A sealing nozzle stands in front of its valve block. This part holds it there, leads the sealant through and forms the seat that the valve's needle shuts on.

Datum: the needle's axis, at the valve block's front face.

- Nozzle: its rear face is parallel, 62 mm in front.
- Each has a 16 mm socket on the axis, 17 mm deep in the block and 13 mm in the nozzle.
- The needle is 6 mm thick with a tapered tip. It comes from behind and must shut 16 mm inside the block, on a 5 mm opening.
- Valve block: M6 threads 15 mm to the left and right of the axis.
- Nozzle: two M6 screws from its front, 15 mm above and below the axis, reaching 12 mm past its rear face.
- A 4 mm pin at each joint, at 45 degrees on the same 15 mm radius, above and to the right of the axis as seen from the front, fixes the angle.
- Pressure 320 bar; needle force up to 1.7 kN.
- 100 a year.

The joints must seal, centre and carry thrust, so the arm is a turned bar with a spigot at each end. Stainless 303 suits sealant and solvent.

The spigots are 15.96 mm, 12 mm long in the nozzle and 16 mm in the block. Each has a groove for an O-ring and, on its dry side, a back-up ring that keeps the O-ring out of the gap at 320 bar. The bore is 8 mm. At the block's end it narrows to 5 mm over 6 mm, and this edge is the needle's seat.

The body is 44 mm in diameter. Two M6 screws run through it into the block, their heads sunk 12 mm. Their 11 mm counterbores leave 1.5 mm of metal outside and 1.5 mm beside the spigot.

Sealant pushes each joint apart with 32 MPa x 201 mm² = 6.4 kN. With the needle's push, each screw at the block carries about 4 kN.

CAD program (OpenSCAD, mm):

```openscad
/* Nozzle arm. z runs back along the needle's axis, and the valve block's front face is at z = 86; seen from the front, x points right and y down. */

$fn = 96;
eps = 0.01;

// M6 screws
SIZE = 6;
PITCH = 1;
CLEARANCE = 6.6;  // ISO 273
COUNTERBORE = 11;

SMALL_PIN = [4, 12];
// an O-ring's length of its groove, and the groove's depth; the PTFE ring on its dry side, which keeps it out of the gap
RING_ROOM = 2.8;
RING_DEPTH = 1.5;
BACK_UP = 1.4;

NEEDLE_SEAT = 5;
// a spigot centres each end, in the nozzle and in the valve block, and a pin clocks it
NOZZLE_ARM = 44;
ARM_BORE = 8;
ARM_SPIGOT = 16;
ARM_REACH = [12, 16];
ARM_CIRCLE = 15;
ARM_GRIP = 50;
NOZZLE_BOLT_LENGTH = 75;
NOZZLE_GRIP = 63;

d = ARM_SPIGOT - 0.04;
near = 24;
far = 86;
tip = near - ARM_REACH[0];
NEEDLE_Z = far + ARM_REACH[1];  // the seat
ARM_RINGS = [near - ARM_REACH[0] / 2, far + ARM_REACH[1] / 2];

spigot_chamfer = 1;
arm_chamfer = 0.5;
thread_depth = ceil(NOZZLE_BOLT_LENGTH - NOZZLE_GRIP + 1.5 * PITCH);


// Profile points of a groove for an O-ring of 2 mm cord at z, and for its back-up ring; dry: 1 or -1, the way along z that leads out of the sealant.
function ring_groove(r, z, dry) =
    let (a = z - dry * RING_ROOM / 2,
         b = z + dry * (RING_ROOM / 2 + BACK_UP),
         low = min(a, b),
         high = max(a, b))
    [[r, low], [r - RING_DEPTH, low], [r - RING_DEPTH, high], [r, high]];

module body() {
    r = d / 2;
    R = NOZZLE_ARM / 2;
    rotate_extrude()
        polygon([
            [ARM_BORE / 2, tip],
            [r - spigot_chamfer, tip],
            [r, tip + spigot_chamfer],
            each ring_groove(r, ARM_RINGS[0], 1),
            [r, near],
            [R - arm_chamfer, near],
            [R, near + arm_chamfer],
            [R, far - arm_chamfer],
            [R - arm_chamfer, far],
            [r, far],
            each ring_groove(r, ARM_RINGS[1], -1),
            [r, NEEDLE_Z - spigot_chamfer],
            [r - spigot_chamfer, NEEDLE_Z],
            [NEEDLE_SEAT / 2, NEEDLE_Z],
            [NEEDLE_SEAT / 2, NEEDLE_Z - 6],
            [ARM_BORE / 2, NEEDLE_Z - 6]
        ]);
}

// A hole up from the near face.
module near_hole(d, depth) {
    translate([0, 0, near - eps])
        cylinder(d = d, h = depth + eps);
}

// A hole down from the far face.
module far_hole(d, depth) {
    translate([0, 0, far - depth])
        cylinder(d = d, h = depth + eps);
}

difference() {
    body();

    // Clearance holes, with counterbores for the sunk heads
    for (x = [-ARM_CIRCLE, ARM_CIRCLE])
        translate([x, 0, 0]) {
            far_hole(CLEARANCE, ARM_GRIP + eps);
            near_hole(COUNTERBORE, far - near - ARM_GRIP);
        }

    // Blind tapped holes for the nozzle's screws
    for (y = [-ARM_CIRCLE, ARM_CIRCLE])
        translate([0, y, 0]) {
            near_hole(SIZE, thread_depth);
            near_hole(SIZE - PITCH, thread_depth + 2 * PITCH);
        }

    // ISO 8745
    rotate([0, 0, -45])
        translate([ARM_CIRCLE, 0, 0]) {
            near_hole(SMALL_PIN[0], SMALL_PIN[1] / 2);
            far_hole(SMALL_PIN[0], SMALL_PIN[1] / 2);
        }
}
```
